A toddler on a rocking horse leans against this part, and it also holds up the rear of a removable safety rail.

Use the horse's mid-length and the seat's top as datums. The seat is level, 15 mm thick and about 134 mm wide here, and ends 181 behind. The middle of the backrest's foot goes 166.5 behind. The rail is a strip 16 wide and 22 high that lies across the top. The middle of its underside is 190.4 behind and 122.7 up, and it slopes down toward the front by 1.5 degrees. Two 4 mm screws come down through it, 24 to each side of the middle and 1.6 ahead of it, leaning back 4.5 degrees from the vertical, with 32 mm of each below the rail.

With the rail off, a child may push back with 250 N, 110 up. 10,000 a year, assembled by parents.

Foot and rail positions give a lean of 11 degrees and a height of 125 along the slope. I saw the piece from 15 mm plywood strip, bevelled 11 degrees at the foot and 12.5 at the top so that both neighbours sit flat, then taper it on the router from 114 to 90 wide and paint it.

The push makes 27.5 Nm at the foot, on a lever of only 7.5 to the rear edge. That is 3.7 kN in all, too much for threads in plywood. Three M6 bolts from below, 28 apart, share it at 1.2 kN each. Their barrel nuts sit 24 up in blind bores from the rear, leaving 2.5 of wood at the face the child leans on.

Two 3 mm pilot holes in the top follow the slant of the rail's screws. The side edges are rounded to 2, and so are the top's: with the rail off a child can fall against them, and the rear one would otherwise be a sharp 77.5 degrees. That leaves the rail a flat about 11 wide to sit on.

CAD program (OpenSCAD, mm):

```openscad
// Backrest. Upright along Z, from the middle of its foot.

$fn = 96;

PLY = 15;  // seat and backrest
EDGE = 2;  // radius of the edges that a child touches
BOLT_LENGTH = 45;
BOLT_CLEAR = 6.5;
BOLT_SINK = 2;
SCREW_LENGTH = 45;
SCREW_PILOT = 3;
TIP_ROOM = 2;  // holes run so far past a screw's tip
NUT = 10;
NUT_FOOT = 5;
NUT_BORE = NUT + 0.5;  // lets it be turned in its painted bore
NUT_FROM_TIP = 8;  // keeps the bolt's locking patch in the nut
BACK_LEAN = 11;
BACK_HEIGHT = 125;
BACK_FOOT = 114;
BACK_TOP = 90;
BACK_BOLT_PITCH = 28;  // three bolts up the backrest's middle plane, with nuts in its rear face
RAIL_HEIGHT = 22;
RAIL_FALL = 1.5;  // degrees, toward the front
RAIL_SCREW_X = 24;
// slanted to stay in the middle of the leaning backrest
RAIL_SCREW_Y = -1.6;
RAIL_SCREW_SLANT = 6;
RAIL_SINK = 9;
LEFT = 1;
RIGHT = -1;
SIDES = [RIGHT, LEFT];
eps = 0.01;

function nut_depth(thickness) = thickness / 2 + NUT_FOOT;

BOLT_GRIP = PLY - BOLT_SINK;
SCREW_DEPTH = SCREW_LENGTH + TIP_ROOM;
BACK_FOOT_HEADS = [for (k = [-1:1]) k * BACK_BOLT_PITCH];

// Holes along a panel's middle plane, each crossed by the blind bore of its barrel nut.
module bolt_holes(heads, thickness, length = BOLT_LENGTH) {
    for (x = heads) {
        translate([x, 0, -BOLT_GRIP])
            cylinder(d = BOLT_CLEAR, h = length + TIP_ROOM);
        translate([x, thickness / 2 + eps, length - NUT_FROM_TIP - BOLT_GRIP])
            rotate([90, 0, 0])
                cylinder(d = NUT_BORE, h = nut_depth(thickness) + eps);
    }
}

module rail_screw_holes() {
    translate([0, 0, BACK_HEIGHT])
        rotate([BACK_LEAN + RAIL_FALL, 0, 0])
            for (s = SIDES)
                translate([s * RAIL_SCREW_X, RAIL_SCREW_Y, 0])
                    rotate([-RAIL_SCREW_SLANT, 0, 0])
                        translate([0, 0, RAIL_HEIGHT - RAIL_SINK - SCREW_DEPTH])
                            cylinder(d = SCREW_PILOT, h = SCREW_DEPTH);
}

// Rounded at the sides and the bevelled top; runs past the foot.
module rounded_board() {
    taper = (BACK_FOOT - BACK_TOP) / 2 / BACK_HEIGHT;
    top_angle = BACK_LEAN + RAIL_FALL;
    inset = EDGE * sqrt(1 + taper * taper);  // along X, from the slanted sides

    hull()
        for (y = [-1, 1] * (PLY / 2 - EDGE)) {
            top = BACK_HEIGHT + y * tan(top_angle) - EDGE / cos(top_angle);
            for (z = [-2 * EDGE, top], s = SIDES)
                translate([s * (BACK_FOOT / 2 - taper * z - inset), y, z])
                    sphere(r = EDGE);
        }
}

module backrest() {
    difference() {
        rounded_board();
        // the foot's edges stay sharp on the seat
        rotate([BACK_LEAN, 0, 0])
            translate([-BACK_FOOT, -PLY, -PLY])
                cube([2 * BACK_FOOT, 2 * PLY, PLY]);
        bolt_holes(BACK_FOOT_HEADS, PLY);
        rail_screw_holes();
    }
}

backrest();
```
